- The driven half of a two-webbed crank that swings a drone's leg; a servo turns it through 150°.
- Datum: the crank's axis, distances along it from this web's inner face.
- Servo: standard 25-tooth spline, 5.9 mm across, filling 7 to 12.
- Bearing: a bush of 9 mm bore from 6.7 to 10.2. Its flange faces the web.
- Crank pin: a hardened 4 mm dowel, 11 mm off the axis, pressed in. It also carries the link and the other web.
- With the leg down, the web's flank rests on a fixed 5 mm steel pin, 8 mm out along the crank and 7.5 mm to its side.
- Load: 320 N at the crank pin in a hard landing; 1.3 N m from the servo at stall.
- 1,200 a year.

The web, the journal and the servo's socket are one piece of aluminium 6061-T6, so no joint lies between the servo's spline and the crank pin's seat.

The web is a slot shape, 10 mm wide, so its flank lies 5 mm off the centre line and just meets the stop pin. That leaves 3 mm of metal round the dowel. It is 6.5 mm thick: the dowel gets a long seat, and the web ends 0.2 mm short of the bush's flange.

The journal is 8.95 mm across for the 9 mm bush and ends at 12, where the servo's spline begins. The spline is cut right through, so a broach can pass. It is 0.02 mm tight on the servo's teeth, and leaves a wall of 1.5 mm in the journal.

The dowel's hole is 3.98 mm, for a press fit. Web and journal are milled from bar, and the spline is broached afterwards.

The model, in build123d:

```python
"""Drive crank."""

from build123d import *

LEAD_IN = 0.3
CRANK_L = 11
WEB_T = 6.5
WEB_W = 10
CRANK_HUB_D = 9
CRANK_PIN_D = 4
DRIVE_HUB_L = 12
SPLINE_TEETH, SPLINE_D, SPLINE_ROOT, SPLINE_GRIP = 25, 5.9, 5.4, 0.02  # standard 25-tooth servo spline
UP = (Align.CENTER, Align.CENTER, Align.MIN)


def outline(points, radius=0, plane=Plane.XY):
    """A closed outline through points, with rounded corners."""
    with BuildSketch(plane) as sketch:
        with BuildLine():
            Polyline(*points, close=True)
        make_face()
        if radius:
            fillet(sketch.vertices(), radius)
    return sketch.sketch


def spline_points(under=0):
    return [tuple(Vector(((SPLINE_D, SPLINE_ROOT)[k % 2] - under) / 2, 0).rotate(Axis.Z, 180 * k / SPLINE_TEETH))[:2] for k in range(2 * SPLINE_TEETH)]


def crank_blank(hub_l):
    with BuildPart() as part:
        with BuildSketch():
            SlotCenterPoint((CRANK_L / 2, 0), (CRANK_L, 0), WEB_W)
        extrude(amount=WEB_T)
        Cylinder(CRANK_HUB_D / 2 - 0.025, hub_l, align=UP)
        chamfer(part.edges().sort_by(Axis.Z)[-1], LEAD_IN)
        with Locations((CRANK_L, 0)):
            Hole(CRANK_PIN_D / 2 - 0.01)
    return part.part


with BuildPart() as part:
    add(crank_blank(DRIVE_HUB_L))
    extrude(outline(spline_points(SPLINE_GRIP)), DRIVE_HUB_L, dir=(0, 0, 1), mode=Mode.SUBTRACT)

result = part.part
```
